Toward the face (-y) of a desk robot, this half of the body's inner frame meets the rear half at y 0, the plane of the shoulder axis, 91 mm above the desk. It stands on 2.2 mm screws at x ±25.1, y -14.8, height 26.3, and pins of 2.5 mm at x ±25.7, y 0, astride a 44 mm bracket and a servo up to height 55.2; it carries the neck at x ±13, y -14, height 98.3, a circuit board at x ±19.5, y -13, height 66, and a 3.2 mm harness at height 94, pegs into 2.6 mm holes of the rear half at x ±10, height 63, and takes screws from the rear half at x ±25.9, heights 46 and 76, and the shells at x ±34, height 38, and ±33, height 66. The halves trap two servos 12.2 mm wide and two hubs with 13.2 mm journals, 16 mm flanges and stop lugs, turning 110° with the robot's flippers; 70 N at height 153 loads it, as does a pull of 70 N along either flipper at its tip, x ±57.3; 20,000 yearly.

Splitting the frame through the shoulder axis lets servos and hubs be laid in and trapped without screws of their own. Each half is 7.9 mm deep: 6.2 mm for half a servo, and 1.7 mm of wall behind it.

The push gives 70 x (153 - 26.3) = 8.9 N m at the feet, shared with the rear half. Two hollow legs carry it, joined by an arch at height 56.5 that clears the servo below. Feet and neck ledges are 4.2 mm thick, each braced by two gussets. Their screw slots are open toward the front, so they draw with the mould and need no side cores.

The hubs run in 13.4 mm bores, with their flanges in grooves between two walls. One end of each lug's arc lies in this half and stops the lug 2° beyond the range. A pull at a flipper's tip cocks its hub about the flange, at x 28.5, with 70 x (57.3 - 28.5) = 2.0 N m, or about 126 N at either edge of the 16 mm flange. The inboard wall that takes this is 1.6 mm thick and cut by the hole for the servo's gear cover, so its strength is still unproved: pull the flippers of the first mouldings with 70 N for ten seconds, hanging and raised.

Injection-moulded PC-ABS gives the toughness that these thin ledges need. Bosses for the board, lugs for the shells and a clip for the harness are moulded on.

CAD program (FreeCAD, mm):

```python
"""Front frame."""

import math
import FreeCAD as App
import Part
from FreeCAD import Vector

WALL, THIN, RIB = 2, 1.6, 1.4  # shells, inner pieces, ribs
DRAFT, RIB_DRAFT = 1.2, 0.6  # degrees
PLAY, LEAD_IN = 0.1, 0.3  # a side, between moulded pieces
PILOT = 1.8
CLEAR = 2.5
BOSS = 4.4
PILOT_DEPTH, PEG = 5.8, 2.5
HARNESS_D, HARNESS_GRIP = 3.2, 0.3  # the sleeved harnesses, and how far their clips squeeze them
WAIST_Z = 17.3
OVERRUN = 2
LUG_W = 5.5
PLATE_BOSS_Z = 9
POST_SINK = 0.6
CAP_SCREW = (13, 14)
SERVO_L, SERVO_W, SERVO_AXIS, SERVO_TIP = 22.8, 12.2, 6.1, 14
SERVO_DOWN, SERVO_UP = {"yaw": 18.5, "arm": 15.9}, {"yaw": 6, "arm": 6.8}
SERVO_EAR_T = 2.5
COLLAR_D, COLLAR_H, GEAR_COVER_D, GEAR_COVER_X, SERVO_LEAD = 11.6, 4, 5.6, -6.6, 4  # the lead leaves so far above the case's bottom
SPLINE_H = 3
SERVO_TOP = SERVO_TIP - SPLINE_H
CLUTCH_GAP = 0.3
CLUTCH_BORE = 10.7
BODY_SCREWS = [(x * side, z) for x, z in ((34, 38), (33, 66)) for side in (-1, 1)]
FRAME_W, FRAME_DEEP, FRAME_TOP, FRAME_ARCH, FRAME_LEG = 29, 7.9, 98.9, 56.5, 22.4
FRAME_SCREWS = [(x * side, z) for x, z in ((25.9, 76), (25.9, 46)) for side in (-1, 1)]
FRAME_PINS, FRAME_FOOT, FRAME_FOOT_T = [(-10, 63), (10, 63)], (25.1, 14.8), 4.2
DRIVER_R, GUSSET_H, LEDGE_WIDTH, BODY_LUG_D = 3.6, 14, 7, 5.3  # room round the screws of feet and ledges, their gussets, and the lugs for the shells
FRAME_CLIP_Y, FRAME_CLIP_Z = -13.1, 94  # where the neck harness is held
POWER_BOARD_Y = -13
POWER_BOARD_Z = 66
POWER_BOARD_PITCH = 39
SHOULDER_Z = 91
ARM_RANGE = (-20, 90)  # forward from hanging
SHOULDER_X = 0.3 + SERVO_DOWN["arm"] + SERVO_TOP  # where the clutch on the servo's output begins; the hub's lengths run outward from here
HUB_D = 13.2
HUB_FLANGE_D = 16
HUB_LUG_R = 10.3
HUB_FLANGE = 2.2
HUB_JOURNAL = 6.7
HUB_FLOAT, HUB_CONE = 0.12, 3  # the flange's float in its groove, by which the flipper cocks half a degree at most, and the slope of its faces
O, X, Y, Z = Vector(0, 0, 0), Vector(1, 0, 0), Vector(0, 1, 0), Vector(0, 0, 1)
FAR = 150


def tan(degrees):
    return math.tan(math.radians(degrees))


def polygon(points):
    """A face through points."""
    return Part.Face(Part.makePolygon(points + [points[0]]))


def rod(at, way, d, length, draft=0):
    """A pin or boss, d across at `at`, that widens along `way` by the draft."""
    if draft:
        return Part.makeCone(d / 2, d / 2 + length * tan(draft), length, Vector(*at), way)
    return Part.makeCylinder(d / 2, length, Vector(*at), way)


def pilot(at, way, depth=PILOT_DEPTH, d=PILOT, draft=RIB_DRAFT):
    """A cored hole with a lead-in."""
    profile = section([(0, 0), (d / 2 + LEAD_IN, 0), (d / 2, LEAD_IN), (d / 2 - depth * tan(draft), depth), (0, depth)])
    place = App.Placement(Vector(*at), App.Rotation(Z, way))
    return profile.revolve(O, Z, 360).transformed(place.toMatrix())


def section(points):
    """A face in the XZ plane through points (radius, height)."""
    return polygon([Vector(r, 0, z) for r, z in points])


def drafted(outline, start, end):
    """A solid that narrows from y = start to end; its outline of points (x, z) runs counterclockwise and has right angles only."""
    inset = abs(end - start) * tan(RIB_DRAFT)
    root, tip = [], []
    for i, (x, z) in enumerate(outline):
        (x0, z0), (x1, z1) = outline[i - 1], outline[(i + 1) % len(outline)]
        root.append(Vector(x, start, z))
        tip.append(Vector(x - math.copysign(inset, z1 - z0), end, z + math.copysign(inset, x1 - x0)))
    return Part.makeLoft([Part.makePolygon(points + [points[0]]) for points in (root, tip)], True, True)


def both_sides(outline):
    """An outline completed by its mirror image across x = 0."""
    return outline + [(-x, z) for x, z in reversed(outline)]


def block(x, y, z, narrows):
    """A box between pairs of coordinates; as a rib or pocket it narrows toward the given direction, Y or -Y."""
    (x0, x1), (z0, z1) = sorted(x), sorted(z)
    start, end = sorted(y, reverse=narrows.y < 0)
    return drafted([(x0, z0), (x1, z0), (x1, z1), (x0, z1)], start, end)


def fork(at, way, d=CLEAR):
    """The notch for a screw in a foot that stands on `at`; it is open along `way`, in which the foot is drawn."""
    near, r = Vector(*at) - Z, d / 2
    far = near + way * 4
    notch = Part.Wire([
        Part.Arc(near + X * r, near - way * r, near - X * r).toShape(),
        Part.LineSegment(near - X * r, far - X * r).toShape(),
        Part.Arc(far - X * r, far + way * r, far + X * r).toShape(),
        Part.LineSegment(far + X * r, near + X * r).toShape(),
    ])
    return Part.Face(notch).extrude(Z * (FRAME_FOOT_T + 2))


def whole(start, end):
    """All that lies between two planes across Y."""
    return Part.makeBox(4 * FAR, abs(end - start), 4 * FAR, Vector(-2 * FAR, min(start, end), -2 * FAR))


def shoulder(s):
    """The frame of a shoulder: z runs outward along the servo's axis, x up."""
    return App.Placement(Vector(s * SHOULDER_X, 0, SHOULDER_Z), App.Rotation(Z, Y * -s, X * s, "ZXY"))


def hub_flange(grow=0):
    """Flange and lug of a shoulder hub lie within this disc; its faces are flat cones, so that their groove has draft."""
    inner, outer, low, high = CLUTCH_BORE / 2 + LEAD_IN, HUB_LUG_R + 1, CLUTCH_GAP - grow, HUB_FLANGE + grow
    fall = (outer - inner) * tan(HUB_CONE)
    return section([(0, low), (inner, low), (outer, low + fall), (outer, high - fall), (inner, high), (0, high)]).revolve(O, Z, 360)


def frame_room(side):
    """The pockets of a frame half, open toward y = 0: both servos with their ears and leads, the hubs, and the hollow of beam and legs."""
    deep, way = (0, side * (SERVO_W / 2 + PLAY)), Y * side
    ear_x, case, groove = SHOULDER_X - SERVO_TOP, SERVO_UP["arm"] - SERVO_TOP + 2 * PLAY, CLUTCH_GAP - HUB_FLOAT / 2
    case_x, lead_x = SHOULDER_X + case, ear_x - SERVO_DOWN["arm"] + SERVO_LEAD
    low, high = SHOULDER_Z + SERVO_AXIS - SERVO_L - 1.5 * PLAY, SHOULDER_Z + SERVO_AXIS + 1.5 * PLAY
    stop = (ARM_RANGE[1] - ARM_RANGE[0]) / 2 + OVERRUN
    room = drafted(both_sides([
        (FRAME_LEG + THIN, FRAME_ARCH + THIN), (FRAME_LEG + THIN, WAIST_Z + PLATE_BOSS_Z + WALL),
        (FRAME_W - THIN, WAIST_Z + PLATE_BOSS_Z + WALL), (FRAME_W - THIN, low - THIN)]), *deep)
    room = room.cut([rod((x, 0, z), way, BOSS, FRAME_DEEP, DRAFT) for x, z in FRAME_SCREWS]
                    + [rod((x, 0, z), way, PEG + 2.2, FRAME_DEEP, DRAFT) for x, z in FRAME_PINS])
    room = room.fuse(block((-case_x, case_x), deep, (low, high), way))

    # the hub's flange, and the arc in which its lug runs; the arc's ends are the stops
    inboard, length = case - 2 * PLAY, HUB_JOURNAL - case
    ends = [App.Rotation(Z, -k * stop).multVec(Vector(-2 * HUB_LUG_R * far, k * LUG_W / 2, inboard)) for k, far in ((1, 0), (1, 1), (-1, 1), (-1, 0))]
    sweep = polygon(ends[:2] + [Vector(-2 * HUB_LUG_R, 0, inboard)] + ends[2:]).extrude(Z * length)
    sweep = sweep.common(Part.makeCylinder(HUB_LUG_R + 0.25, length, Z * inboard))
    sweep = sweep.fuse(Part.makeCylinder(HUB_FLANGE_D / 2 + PLAY, length, Z * inboard)).removeSplitter()

    for s in (-1, 1):
        room = room.fuse(block((s * (ear_x - 1.5 * PLAY), s * (ear_x + SERVO_EAR_T + 1.5 * PLAY)), deep, (low - 3, FRAME_TOP + 1), way))
        room = room.fuse(block((s * (lead_x - 2), s * (lead_x + 2)), (0, side * 3.6), (high - 1, FRAME_TOP + 1), way))
        axis = shoulder(s)
        swept = sweep.transformed(axis.toMatrix())
        room = room.fuse(swept.common(block((s * (case_x - 2 * PLAY), s * (SHOULDER_X + groove - THIN)), (0, side * 2 * HUB_LUG_R), (low, FRAME_TOP + 5), way)))  # a hollow, the inboard thrust wall, then the groove
        room = room.fuse(swept.common(hub_flange(HUB_FLOAT / 2).transformed(axis.toMatrix())))
        room = room.fuse([rod(axis.multVec(Vector(x, 0, inboard)), X * s, d + 4 * PLAY, 1 - case) for x, d in ((0, COLLAR_D), (GEAR_COVER_X, GEAR_COVER_D))])
        room = room.fuse(rod(axis.Base + X * s, X * s, HUB_D + 2 * PLAY, HUB_JOURNAL))
    return room


def frame_pin_holes():
    """Half in each frame half, for the foot plate's pins."""
    return [rod((side * (FRAME_LEG + FRAME_W) / 2, 0, WAIST_Z + PLATE_BOSS_Z - 1), Z, PEG + 2 * PLAY, WALL + 1.5) for side in (-1, 1)]


def ledge(at, side, up, start, end):
    """A forked ledge from x = start to end for a screw at `at`; it lies above (up 1) or below that point, and two gussets brace it."""
    way, root, face = Y * side, side * (FRAME_DEEP - 1), at.z + up * FRAME_FOOT_T
    toe = at.y - side * DRIVER_R
    slope = polygon([Vector(-FRAME_W, y, z) for y, z in (
        (toe, face), (side * (FRAME_DEEP - 0.3), face + up * GUSSET_H), (toe, face + up * 2 * GUSSET_H))]).extrude(X * 2 * FRAME_W)
    gussets = [block((x, x + k * RIB), (root, toe), (face - up, face + up * GUSSET_H), way).cut(slope)
               for x, k in ((min(start, end) + PLAY, 1), (max(start, end) - PLAY, -1))]
    piece = block((start, end), (root, at.y + side * 2.6), (at.z, face + up * 0.07), way).fuse(gussets)
    return piece.cut(fork((at.x, at.y, min(at.z, face)), way))


def frame_half(side):
    way, foot_z, step = Y * side, WAIST_Z + PLATE_BOSS_Z, SHOULDER_Z - 7
    half = drafted(both_sides([
        (FRAME_LEG, FRAME_ARCH), (FRAME_LEG, foot_z), (FRAME_W, foot_z), (FRAME_W, step),
        (FRAME_LEG + 2.4, step), (FRAME_LEG + 2.4, FRAME_TOP)]), 0, side * FRAME_DEEP)
    inner, r, sleeve = -COLLAR_H - THIN, HUB_FLANGE_D / 2 + RIB, HUB_D / 2 + THIN
    housing = section([(0, inner - 0.3), (r, inner), (r, HUB_FLANGE + 0.8), (sleeve + PLAY, HUB_FLANGE + 2), (sleeve, HUB_JOURNAL - PLAY), (0, HUB_JOURNAL)])
    chin = section([(0, inner - 0.3), (HUB_LUG_R + THIN, inner), (HUB_LUG_R + THIN, HUB_FLANGE + 1.5), (0, HUB_FLANGE + 1.8)])
    for s in (-1, 1):
        axis = shoulder(s)
        half = half.fuse(housing.revolve(O, Z, 360).transformed(axis.toMatrix()))
        turned = axis * App.Placement(O, App.Rotation(Z, 91))
        half = half.fuse(chin.revolve(O, Z, 178).transformed(turned.toMatrix()).common(whole(-side, side * (FRAME_FOOT[1] - DRIVER_R))))  # flat beside the driver's way to the feet
        half = half.fuse(ledge(Vector(s * FRAME_FOOT[0], side * FRAME_FOOT[1], foot_z), side, 1, s * (FRAME_LEG + 0.15), s * (FRAME_W - 0.15)))
        top = Vector(s * CAP_SCREW[0], side * CAP_SCREW[1], FRAME_TOP - PLAY)
        seat = fork(top + Z * (1 + PLAY - POST_SINK), way, BOSS + 2 * PLAY)
        half = half.fuse(ledge(top, side, -1, top.x - LEDGE_WIDTH / 2, top.x + LEDGE_WIDTH / 2).cut(seat))  # with a seat for the neck's boss
    return half.cut(frame_room(side)).cut(whole(0, -side * FAR)).cut(frame_pin_holes())


def frame_clip_room():
    """Between the jaws of the neck harness's clip, and on through the frame's wall."""
    half = (HARNESS_D - HARNESS_GRIP) / 2 + PLAY
    return block((-half, half), (1 - SERVO_W / 2, FRAME_CLIP_Y - HARNESS_D), (FRAME_CLIP_Z - 1.8, FRAME_CLIP_Z + 1.8), -Y)


board = [Vector(side * POWER_BOARD_PITCH / 2, POWER_BOARD_Y, POWER_BOARD_Z) for side in (-1, 1)]
frame = frame_half(-1)
for x, z in BODY_SCREWS:  # lugs between the shells' bosses, as deep as the frame
    frame = frame.fuse([
        rod((x, -FRAME_DEEP, z), Y, BODY_LUG_D, FRAME_DEEP, RIB_DRAFT),
        block((math.copysign(FRAME_W - 0.8, x), x), (0, 0.3 - FRAME_DEEP), (z - THIN, z + THIN), -Y)])
frame = frame.cut([rod((x, 0, z), -Y, CLEAR, FRAME_DEEP, RIB_DRAFT) for x, z in BODY_SCREWS])
barbs = FRAME_CLIP_Y - HARNESS_D
frame = frame.fuse(block((-HARNESS_D, HARNESS_D), (0.5 - FRAME_DEEP, barbs - RIB), (FRAME_CLIP_Z - 1.5, FRAME_CLIP_Z + 1.5), -Y))
mouth = polygon([Vector(x, y, FRAME_CLIP_Z - 2) for x, y in (
    (-1, barbs + 1), (-1, barbs - 0.5), (-2.4, barbs - 2.5), (2.4, barbs - 2.5), (1, barbs - 0.5), (1, barbs + 1))]).extrude(Z * 4)
frame = frame.cut([frame_clip_room(), mouth])
frame = frame.fuse([rod(p, Y, BOSS, -POWER_BOARD_Y - FRAME_DEEP + 0.5, DRAFT) for p in board]
                   + [rod((x, 2.5, z), -Y, PEG - 0.2, 2.5, 2) for x, z in FRAME_PINS])
frame = frame.fuse([block((-9, 9), (0.5 - FRAME_DEEP, POWER_BOARD_Y), (z - RIB / 2, z + RIB / 2), -Y) for z in (FRAME_ARCH + 1, POWER_BOARD_Z + 15)])
frame = frame.cut([pilot(p, Y, 5.6) for p in board] + [pilot((x, 0, z), -Y, 6.3) for x, z in FRAME_SCREWS])

result = frame.removeSplitter()
Part.show(result)
```
